Design the see-through upper shell of an underwater hull cleaner. A camera looks forward through it. We need 200 a year, and the moulder's press stops at 400 mm.

Datum: centre of the deck's top face, X forward, Z up. The deck is 358 x 406 mm, 4 mm thick, with corners of 8 mm radius and M4 threads at (±168, ±194).

- Outlet grille: 94 mm flange at z 157 on the Z axis, 72.5 mm spigot, three 2.9 mm screws on 43.5 mm radius.
- Tether grommet: 24 mm hole at x −62, same height.
- Handle: two M5 screws at y ±86 on a flat sloping 55 degrees to the deck, through x 141, z 43. It pulls 250 N square to that flat.

Inside, clear two 65 mm floats along Y (x 0, z 52, y 48 to 160 each side) and a camera reaching x 76, z 116. The pump sucks inward with up to 8 kPa; the tether may push 250 N sideways.

At 415 x 367 mm the shell is too long for the press, so it is vacuum formed from tinted clear polycarbonate over a raised tool. Every stage narrows upward, which lets it lift off.

The wall must still be 2.6 mm after forming. The shell has about 1.7 times the area of its outline, so 5 mm sheet thins to 2.9 mm on average. Blowing it into a bubble before the tool rises evens out the wall; the front of the first shell must be gauged. The largest flat is the front slope, about 108 mm from bottom to top. Under 8 kPa it sees 0.75 x 0.008 x 108² / 2.6² = 10 MPa, which polycarbonate bears. The same flat seats both handle feet.

The top is level from x −76 to 54, so the grille and grommet both sit flat. The outlet hole is 75 mm, leaving 12.5 mm of sheet between it and the grommet's hole.

At the bottom, a ledge rests on the deck and takes the four screws. Its lip hangs 8 mm down, outside the deck's edge. The outlet is routed and the screw holes are drilled in a jig after forming.

CAD program (CadQuery, mm):

```python
"""Dome. Z counts from the hull, 125 below the deck's top face."""

import math
import cadquery as cq

SIDES = (-1, 1)
CLEAR_M3, CLEAR_M4, CLEAR_M5 = 3.4, 4.5, 5.5
SHEET = 4
DECK_Z = 121
DECK_TOP = DECK_Z + SHEET
DECK_X, DECK_Y, DECK_CORNER = 179, 203, 8
DOME_SCREWS = [(x, y) for x in (168, -168) for y in (-194, 194)]
TETHER_X = -62
DOME_WALL, LIP_Z, DOME_TOP, SLOPE = 2.6, 117, 282, 55
OUTLET_D = 75
GRILLE_SCREW_R = 43.5
GROMMET_HOLE = 24
HANDLE_Z, HANDLE_SCREW_Y = 168, 86


def slope_x(z):
    """The dome's flat front at height z."""
    return 169 - (z - 128) / math.tan(math.radians(SLOPE))


SKIRT = [(122, -168, slope_x(122), 191, 28), (146, -157, slope_x(146), 188, 30), (170, -143, slope_x(170), 183, 33),
         (193, -128, slope_x(193), 177, 36), (216, -109, slope_x(216), 168, 40)]
SHOULDER = [SKIRT[-1], (221, -102, 99, 160, 41), (225, -92, 87, 148, 42), (228, -80, 72, 132, 42)]
CROWN = [(208, -110, 97, 150, 70), (230, -105, 91, 138, 68), (250, -98, 83, 119, 64), (268, -88, 72, 91, 58), (DOME_TOP, -76, 54, 56, 48)]
EARS = [(208, -96, 79, 153, 30), (232, -93, 73, 144, 28), (249, -90, 63, 132, 26), (258, -86, 50, 120, 24)]
HANDLE_PLANE = cq.Plane(origin=(slope_x(HANDLE_Z), 0, HANDLE_Z), xDir=(0, 1, 0),
                        normal=(math.sin(math.radians(SLOPE)), 0, math.cos(math.radians(SLOPE))))


def pad(z, x0, x1, half_y, radius, grow=0.0):
    """A level rounded rectangle about the centre plane."""
    return (
        cq.Sketch()
        .rect(x1 - x0 + 2 * grow, 2 * (half_y + grow))
        .vertices()
        .fillet(radius + grow)
        .moved(cq.Location(cq.Vector((x0 + x1) / 2, 0, z)))
    )


def inside_rows(rows, flat_top):
    """The rows one wall further in."""
    result = []
    for k, (z, x0, x1, half_y, radius) in enumerate(rows):
        low, high = rows[max(k - 1, 0)], rows[min(k + 1, len(rows) - 1)]
        slopes = [math.atan2(high[0] - low[0], abs(high[i] - low[i])) for i in (1, 2, 3)]
        drop = DOME_WALL * (1 if flat_top and high is rows[k] else sum(map(math.cos, slopes)) / 3)
        rear, front, side = [(DOME_WALL - drop * math.cos(s)) / math.sin(s) for s in slopes]
        result.append((z - drop, x0 + rear, x1 - front, half_y - side, radius - (rear + front + 2 * side) / 4))
    return result


def dome_body(inside=False):
    """The solid that the dome's outer or inner face bounds."""
    stages = [SKIRT, SHOULDER, CROWN, EARS]
    if inside:
        stages = [inside_rows(rows, rows is not SKIRT) for rows in stages]
        stages[1][0] = stages[0][-1]
    wall = 0 if inside else DOME_WALL
    body = (
        cq.Workplane("XY")
        .placeSketch(pad(LIP_Z - 6, -DECK_X, DECK_X, DECK_Y, DECK_CORNER, wall + 2.4))
        .extrude(DECK_TOP + wall - LIP_Z + 6, taper=5)
        .faces(">Z")
        .edges()
        .fillet(1 + wall)
    )
    for rows in stages:
        wires = [face.outerWire() for row in rows for face in pad(*row)]
        body = body.union(cq.Workplane(obj=cq.Solid.makeLoft(wires)))
    return body


below_lip = cq.Workplane("XY", origin=(0, 0, LIP_Z - 20)).box(500, 500, 20, centered=(True, True, False))

top_holes = (
    cq.Workplane("XY", origin=(0, 0, DOME_TOP))
    .circle(OUTLET_D / 2)
    .moveTo(TETHER_X, 0)
    .circle(GROMMET_HOLE / 2)
    .polarArray(GRILLE_SCREW_R, 0, 360, 3)
    .circle(CLEAR_M3 / 2)
    .extrude(5, both=True)
)
deck_holes = (
    cq.Workplane("XY", origin=(0, 0, DECK_TOP))
    .pushPoints(DOME_SCREWS)
    .circle(CLEAR_M4 / 2)
    .extrude(5, both=True)
)
handle_holes = (
    cq.Workplane(HANDLE_PLANE)
    .pushPoints([(side * HANDLE_SCREW_Y, 0) for side in SIDES])
    .circle(CLEAR_M5 / 2)
    .extrude(5, both=True)
)

result = (
    dome_body()
    .cut(dome_body(inside=True))
    .cut(below_lip)
    .cut(top_holes)
    .cut(deck_holes)
    .cut(handle_holes)
)
```
